On the shaft of a toy rover's small motor we need a pinion that turns a plastic crown gear at 3:1 and 8,000 rpm, with 0.06 mN m at stall. Distances from the motor's face: the 0.8 mm shaft ends at 4.0 mm; a housing wall with a 3.0 mm hole ends at 1.2 mm; the crown gear's 24 teeth, module 0.4, cross the shaft between 2.5 and 3.3 mm, their disc lying 2.3 mm from the shaft's axis; and other teeth turn beyond 5.5 mm. It is fitted once, by pressing, at a rate of 100,000 a year, and runs with a trace of grease.

24 teeth at 3:1 leave 8 for the pinion, a pitch diameter of 3.2 mm. So few teeth would be badly undercut, so the profile is shifted out by 0.4 modules. The tips then stand at 4.2 mm diameter, 0.2 mm clear of the crown's disc.

The load is tiny: 0.06 mN m / 1.6 mm = 0.04 N. Moulded acetal is ample, and it runs quietly on a plastic partner.

A plain collar, 2.4 mm in diameter and 1.0 mm long, starts 1.0 mm from the motor, just inside the wall's hole. The teeth follow from 2.0 to 4.8 mm, so they cover the crown's teeth with room at both ends and stay short of the other teeth at 5.5 mm.

The bore is 0.77 mm for a press on the 0.8 mm shaft. It is blind and 3.0 mm deep, so its floor meets the shaft's end and sets the position without a gauge. The closed end also gives the mould a place for its gate.

The part in OpenSCAD (millimetres):

```openscad
// Pinion. z = 0 is the open end of its collar, 1.0 mm from the motor's face, and z points away from the motor.

$fn = 96;

MODULE = 0.4;
PRESSURE_ANGLE = 20;
MOTOR_TEETH = 8;
SHIFT = 0.4;  // in modules, as are the addendum and dedendum
ADDENDUM = 0.85;
DEDENDUM = 1.25;
SHAFT_D = 0.8;
SHAFT_OUT = 4;
PINION_GAP = 1;
PINION_COLLAR = 1;
PINION_LENGTH = 3.8;  // the shaft stops on the floor of the pinion's blind bore
PINION_FIT = 0.03;

FLANK_STEPS = 12;
eps = 0.01;

pitch = MODULE * MOTOR_TEETH / 2;
tip = pitch + MODULE * (SHIFT + ADDENDUM);
root = pitch + MODULE * (SHIFT - DEDENDUM);
base = pitch * cos(PRESSURE_ANGLE);

function polar(r, angle) = r * [cos(angle), sin(angle)];

function involute(angle) = tan(angle) * 180 / PI - angle;

// The angle from the middle of an involute tooth to its flank. The pinion is shifted out against undercut.
function half_tooth(radius) =
    (90 + 2 * SHIFT * tan(PRESSURE_ANGLE) * 180 / PI) / MOTOR_TEETH
    + involute(PRESSURE_ANGLE) - involute(acos(min(1, base / radius)));

function centre(a, b, c) =
    let (u = b - a, v = c - a, d = 2 * (u.x * v.y - u.y * v.x))
    a + [v.y * (u * u) - u.y * (v * v), u.x * (v * v) - v.x * (u * u)] / d;

// An arc from a through b to c
function arc(a, b, c) =
    let (
        m = centre(a, b, c),
        from = atan2(a.y - m.y, a.x - m.x),
        to = atan2(c.y - m.y, c.x - m.x)
    )
    [for (i = [0:FLANK_STEPS]) m + polar(norm(a - m), from + (to - from) * i / FLANK_STEPS)];

function at(r) = polar(r, half_tooth(r));

// One flank, from root to tip
flank = concat([at(root)], arc(at(base), at((base + tip) / 2), at(tip)));

tooth = concat(
    [for (p = flank) [p.x, -p.y]],
    [for (i = [len(flank) - 1:-1:0]) flank[i]]
);

module gear_outline() {
    polygon([
        for (k = [0:MOTOR_TEETH - 1], p = tooth)
            let (a = 360 * k / MOTOR_TEETH)
            [p.x * cos(a) - p.y * sin(a), p.x * sin(a) + p.y * cos(a)]
    ]);
}

// A straight hole with a lead-in, up from z = 0.
module bore(d, floor, lead = 0.2) {
    rotate_extrude()
        polygon([
            [0, -eps],
            [d / 2 + lead + eps, -eps],
            [d / 2, lead],
            [d / 2, floor],
            [0, floor]
        ]);
}

difference() {
    union() {
        cylinder(r = MODULE * 3, h = PINION_COLLAR + eps);
        translate([0, 0, PINION_COLLAR])
            linear_extrude(PINION_LENGTH - PINION_COLLAR)
                gear_outline();
    }
    bore(SHAFT_D - PINION_FIT, SHAFT_OUT - PINION_GAP, 0.15);
}
```
